A robot cube takes power and programming from spring pins in a tray. I need the plate that covers its underside, glued to the circuit film, and lets the pins through to eight pads.

From the middle of the film, the pads are at (-1.905, 1.905), (1.905, 3.175), (0.635, 1.905), (-3.175, -0.635), (-0.635, -0.635), (0.635, -1.905), (1.905, -3.175) and (3.175, -0.635) mm. The pins have 0.5 mm tips and rise 0.5 mm above the tray's floor, onto which a clamp presses the cube. The film is flat over 8.24 mm square and curves away beyond that.

Users will set the cube down a quarter or half turn wrong, with the supply on. No pin may then reach copper. The plate sees soldering with an alloy that melts at 139 °C. Quantity: 96 a year.

Eight round windows, 1 mm across, give a 0.5 mm tip 0.25 mm of room all round. A larger window would eat into what protects a cube that is set down turned. There the nearest pin is 1.27 mm from a window's centre, so 1.27 - 0.5 - 0.25 = 0.52 mm of solid plate lies between tip and window.

The plate has to insulate and survive soldering, so it is PPSU, which softens near 220 °C. It is laser cut from sheet, because a flat outline in this number doesn't justify a tool.

At 0.254 mm thick it uses up half of the pins' 0.5 mm rise and leaves about 0.25 mm of spring travel to press on the pads. The 9 mm square covers the whole flat of the film. The outermost windows stay 0.8 mm from its edge, and the webs between windows are also 0.8 mm at the least.

CAD program (CadQuery, mm):

```python
"""Bottom stiffener."""

import cadquery as cq

STIFFENER, STIFFENER_T = 9, 0.254
PAD_WINDOW_D, PAD_GRID = 1, 1.27
PAD_STEPS = {"NORTH": (-3, 3), "SOUTH": (3, 5), "RESET": (1, 3), "+5V": (-5, -1),
             "GND": (-1, -1), "MOSI": (1, -3), "MISO": (3, -5), "SCK": (5, -1)}
PADS = [(x * PAD_GRID / 2, y * PAD_GRID / 2) for x, y in PAD_STEPS.values()]

stiffener = (
    cq.Workplane("XY")
    .rect(STIFFENER, STIFFENER)
    .pushPoints(PADS)
    .circle(PAD_WINDOW_D / 2)
    .extrude(STIFFENER_T)
)

result = stiffener
```
